Job: the undriven side of a knee fork on a climbing robot's leg. It joins the thigh's beam to a bearing on the knee axis.

Take the knee axis as zero and measure back toward the hip. The bearing there is 10 mm outside and 4 mm wide, with an 11.6 × 0.8 mm flange against the fork's inner face. The beam's shoulder is at 43.5 mm. Its two M3 threads are at 39 mm, 4 mm above and below the centre line. The beam's side face and the fork's inner face lie in one plane.

A sideways pull on the foot twists the fork, and the foot's own pull adds to it: count on 40 N up or down at the bearing. The part must come off when the bearing is changed. Twelve a year.

Bearing face and beam face share a plane, so this can stay a flat plate: 2 mm 5052, laser cut, with no bends to hold in tolerance.

The 40 N load acts in the plate's plane, its stiff direction. The weakest place is the line of the screw holes. There the moment is 40 N × 39 mm = 1560 N mm, and the 16 mm blade less two 3.4 mm holes has a section modulus of 56 mm³, so the stress is 28 MPa. At the 9 mm lightening hole at 29.5 mm it is only 17 MPa, so a second one at 17.5 mm is affordable too.

A 23 mm eye gives the bearing 6.5 mm of metal all round. Its seat is reamed to 9.99 mm for a light press, with a 0.3 mm lead-in on the flange's side. The end butts on the beam's shoulder, and the 3.4 mm screw holes leave room for that contact to set the length.

The part in build123d (millimetres):

```python
"""Knee idler plate."""

from build123d import *

THIGH = 148  # lift axis to knee
PLATE = 2
M3_CLEAR = 3.4
BREAK = 0.3  # chamfer of turned edges and lead-ins
HORN_TOP = 16.6
HORN_CIRCLE = 14
HORN_HOLES = [(HORN_CIRCLE / 2, 0), (0, HORN_CIRCLE / 2), (-HORN_CIRCLE / 2, 0), (0, -HORN_CIRCLE / 2)]
PILOT = 6  # centres on the head of the horn's screw, or takes an idler pin
BEARING_D = 10
BEARING_FLANGE = 0.8
BEARING_SEAT_D = BEARING_D - 0.01  # reamed 10 N7; the flange keeps the bearing in it
PIN_SHOULDER = 0.6  # stands out of the cage's wall
IDLER_GAP = PIN_SHOULDER + BEARING_FLANGE
CAGE_BACK = 29.2
FORK = HORN_TOP + CAGE_BACK + IDLER_GAP  # between the thigh's plates
PLATE_EYE, PLATE_H, PLATE_NECK = 23, 16, 15  # round end, height, and where the two meet
KNEE_PLATE_HOLES, KNEE_PLATE_HOLE_D = (118.5, 130.5), 9
BEAM_TO = 104.5
BEAM_SCREW_IN, BEAM_SCREW_Z = 4.5, 4  # from the shoulder; above and below the middle


def strip(plane, thickness, *middle):
    """The edge view of a strip bent along its middle line, with inside radii of one thickness."""
    points = [Vector(p) for p in middle]
    ways = [(b - a).normalized() for a, b in zip(points, points[1:])]
    normals = [Vector(-w.Y, w.X) for w in ways]
    mitres = [normals[0], *((a + b) / (1 + a.dot(b)) for a, b in zip(normals, normals[1:])), normals[-1]]
    sides = {s: [p + m * s * thickness / 2 for p, m in zip(points, mitres)] for s in (1, -1)}
    with BuildSketch(plane) as edge:
        with BuildLine():
            Polyline(*sides[1], *sides[-1][::-1], close=True)
        make_face()
        for k in range(1, len(points) - 1):
            inner = 1 if ways[k - 1].cross(ways[k]).Z > 0 else -1
            fillet(edge.vertices().sort_by_distance(sides[inner][k])[0], thickness)
            fillet(edge.vertices().sort_by_distance(sides[-inner][k])[0], 2 * thickness)
    return edge.sketch


def plate_outline(length):
    """A thigh plate seen from the side: a round eye on the joint's axis and a straight blade along +x."""
    eye = PLATE_EYE / 2
    with BuildSketch(Plane.XZ) as outline:
        Circle(eye)
        Rectangle(length, PLATE_H, align=(Align.MIN, Align.CENTER))
        fillet([v for v in outline.vertices() if 0 < v.X < eye and abs(v.Y) > 1], PLATE_NECK)
        fillet(outline.vertices().group_by(Axis.X)[-1], 1)
    return outline.sketch


def thigh_plate(edge, length, horn, screw_x, spacer_x, holes_x, hole_d):
    """A plate with that edge view, for a horn or for an idler bearing."""
    with BuildPart() as plate:
        extrude(edge, PLATE_EYE, both=True)
        extrude(plate_outline(length), FORK, both=True, mode=Mode.INTERSECT)
        with Locations(Rot(90, 0, 0)):
            if horn:
                Hole(PILOT / 2)
            else:
                with Locations((0, 0, -FORK / 2)):
                    CounterSinkHole(BEARING_SEAT_D / 2, BEARING_SEAT_D / 2 + BREAK, counter_sink_angle=90)
            with Locations(*HORN_HOLES * horn, *[(x, 0) for x in spacer_x], (screw_x, BEAM_SCREW_Z), (screw_x, -BEAM_SCREW_Z)):
                Hole(M3_CLEAR / 2)
            with Locations(*[(x, 0) for x in holes_x]):
                Hole(hole_d / 2)
    return plate.part


horn = False

edge = strip(Plane.XY, PLATE, (-PLATE_EYE, (FORK + PLATE) / 2), (THIGH, (FORK + PLATE) / 2))

result = thigh_plate(edge, THIGH - BEAM_TO, horn, THIGH - BEAM_TO - BEAM_SCREW_IN, [], [THIGH - x for x in KNEE_PLATE_HOLES], KNEE_PLATE_HOLE_D)
```
